Design the driven belt wheel for a robot's forearm-roll reducer. It bolts to the rear end of the reducer's input sleeve: 68 mm outside, 55 mm bore, six M3 threads on 61.5 mm. Take that end face as zero and count rearward.

The belt is HTD 5M, 9 mm wide, 360 mm long, and runs from 7.5 to 16.5. The motor's pulley has 32 teeth on an axis 79 mm away, and the reducer needs a further 1.5 : 1 ahead of it. A shield tube of 54 mm passes through the middle and turns at a different speed. A bush on that tube begins 23 mm behind zero.

Speed is up to 3,600 rpm and torque about 3 N m at peak. It runs inside a closed housing. Quantity: 400 a year.

The ratio asks for 48 teeth, so the rim is 75.25 mm across its tips. The 55 mm bore matches the sleeve's and leaves 0.5 mm round the shield tube. That makes the wheel a ring, turned from 6061 tube; it is also light, at motor-like speeds.

A 2 mm deep recess of 68 mm fits over the sleeve's outside and centres the pulley, so the six screws only clamp. They pass through the full 18 mm length, between bore and teeth. The toothed length is 13 mm for a 9 mm belt. Ahead of it the body drops to 70.5 mm, just below the grooves' roots at 70.9, so the groove cutter runs out freely. The rear face stops at 18 mm, which leaves room for the screw heads before the bush.

The model, in build123d:

```python
"""Roll pulley. z runs rearward; the sleeve's end face, zero in the brief, lies at z = 16."""

import math
from collections import namedtuple
from build123d import *

Holes = namedtuple("Holes", "kind d way top bottom points")  # kind: drill, flat, ream, ream through, tap, tap through
Turned = namedtuple("Turned", "outside inside", defaults=((),))  # (diameter, z) with z rising
Belt = namedtuple("Belt", "pitch small large start width")


def polar(radius, angle, centre=(0, 0)):
    return centre[0] + radius * math.cos(math.radians(angle)), centre[1] + radius * math.sin(math.radians(angle))


def ring(pcd, count, start=0.0, centre=(0, 0)):
    return [polar(pcd / 2, start + 360 * k / count, centre) for k in range(count)]


PITCH = {3: 0.5, 4: 0.7, 5: 0.8, 6: 1.0, 8: 1.25, 10: 1.5, 12: 1.75, 16: 2.0, 20: 2.5}
CLEAR = {3: 3.4, 4: 4.5, 5: 5.5, 6: 6.6, 8: 9, 10: 11, 16: 18}
ROLL_BELT = Belt(5, 32, 48, 23.5, 9)
GROOVE_FORM = {3: (1.25, 0.93, 9, 0.25), 5: (2.16, 1.6, 6, 0.48)}  # HTD pulleys, ISO 13050: depth, root radius, flank angle, tip radius
PITCH_LINE = {3: 0.38, 5: 0.57}
ROLL_IN_Y = -16
ROLL_HOLLOW = 55
ROLL_IN_D = 68
ROLL_IN_PCD = 61.5


def outward(way):
    return Vector(*(float(way[0] + "1") * (way[1] == name) for name in "XYZ"))


def on(way, level, point=(0, 0)):
    """The work plane that faces `way` at this level, with its origin at the point."""
    place = list(point)
    place.insert("XYZ".index(way[1]), level)
    return Plane(tuple(place), x_dir=(0, 1, 0) if way[1] == "X" else (1, 0, 0), z_dir=outward(way))


def spin(points, plane=Plane.XY, mode=Mode.ADD, radii=None):
    """Revolves an outline of (diameter, z) about the plane's normal; radii rounds the corners with these numbers."""
    with BuildSketch(Plane(plane.origin, x_dir=plane.x_dir, z_dir=-plane.y_dir), mode=Mode.PRIVATE) as outline:
        Polygon(*[(d / 2, z) for d, z in points], align=None)
        for k, radius in (radii or {}).items():
            fillet(outline.vertices().sort_by_distance((points[k][0] / 2, points[k][1], 0))[0], radius)
    revolve(outline.sketch, Axis(plane.origin, plane.z_dir), mode=mode)


def turn(shape):
    """Revolves a turned piece; an inside that starts late is a blind bore."""
    start, end = shape.outside[0][1], shape.outside[-1][1]
    inside = list(shape.inside) or [(0, start), (0, end)]
    if inside[0][1] > start:
        inside = [(0, start), (0, inside[0][1]), *inside]
    spin([*shape.outside, *inside[::-1]])


def drill(*patterns, frames=(Location(),)):
    """Cuts hole patterns. A blind thread or reamed hole has its pilot drilled deeper, and ends in the drill's point."""
    tools = []
    for holes in patterns:
        d, deep = holes.d, abs(holes.top - holes.bottom)
        outline = [(0, 0), (d, 0), (d, -deep), (0, -deep)]
        if holes.kind in ("tap", "ream"):
            pilot, more = (round(d - PITCH[d], 1), 2 * PITCH[d]) if holes.kind == "tap" else (d - 0.2, 1)
            outline[3:] = [(pilot, -deep), (pilot, -deep - more), (0, -deep - more - 0.18 * pilot)]
        with BuildPart(mode=Mode.PRIVATE) as tool:
            spin(outline)
        tools += [frame * place * tool.part.solid() for frame in frames for place in seats(holes)]
    add(tools, mode=Mode.SUBTRACT)


def seats(holes, level=None, way=None):
    """A place at each hole, facing out of it."""
    return [on(way or holes.way, holes.top if level is None else level, p).location for p in holes.points]


def tip_d(belt, teeth):
    return round(belt.pitch * teeth / math.pi - 2 * PITCH_LINE[belt.pitch], 2)


def groove_side(belt, teeth):
    """One side of the groove on +x: where its root arc meets the flank, the flank the tip's arc, and that the rim."""
    depth, root, angle, tip = GROOVE_FORM[belt.pitch]
    rim, along, across = tip_d(belt, teeth) / 2, Vector(*polar(1, angle)), Vector(*polar(1, angle + 90))
    foot = Vector(rim - depth + root, 0) + across * root
    beside = foot + across * tip
    flank = along * (math.sqrt((rim - tip) ** 2 - beside.dot(across) ** 2) - beside.dot(along))
    return [tuple(p)[:2] for p in (foot, foot + flank, (beside + flank).normalized() * rim)]


def cut_grooves(belt, teeth, start, end):
    depth, _, _, tip = GROOVE_FORM[belt.pitch]
    rim, left = tip_d(belt, teeth) / 2, groove_side(belt, teeth)
    right = [(x, -y) for x, y in left]
    with BuildSketch(mode=Mode.PRIVATE) as gap:
        with BuildLine():
            ThreePointArc(left[0], (rim - depth, 0), right[0])
            for side, hand in ((left, -1), (right, 1)):
                Line(*side[:2])
                RadiusArc(*side[1:], hand * tip)
                Line(side[2], (rim + 2, 0))
        make_face()
    cutter = extrude(gap.sketch.moved(Pos(0, 0, start)), end - start, dir=(0, 0, 1), mode=Mode.PRIVATE).solid()
    add([Rot(0, 0, 360 * (k + 0.5) / teeth) * cutter for k in range(teeth)], mode=Mode.SUBTRACT)


ROLL_RIM = (21, 34)
ROLL_PULLEY = Turned([(70.5, -ROLL_IN_Y - 2), (70.5, ROLL_RIM[0]), *((tip_d(ROLL_BELT, ROLL_BELT.large), z) for z in ROLL_RIM)],
                     [(ROLL_IN_D + 0.6, -ROLL_IN_Y - 2), (ROLL_IN_D, -ROLL_IN_Y - 1.7), (ROLL_IN_D, -ROLL_IN_Y), (ROLL_HOLLOW, -ROLL_IN_Y), (ROLL_HOLLOW, ROLL_RIM[1])])
ROLL_PULLEY_HOLES = Holes("drill", CLEAR[3], "+Z", ROLL_RIM[1], -ROLL_IN_Y, ring(ROLL_IN_PCD, 6))

with BuildPart() as part:
    turn(ROLL_PULLEY)
    cut_grooves(ROLL_BELT, ROLL_BELT.large, *ROLL_RIM)
    drill(ROLL_PULLEY_HOLES)

result = part.part
```
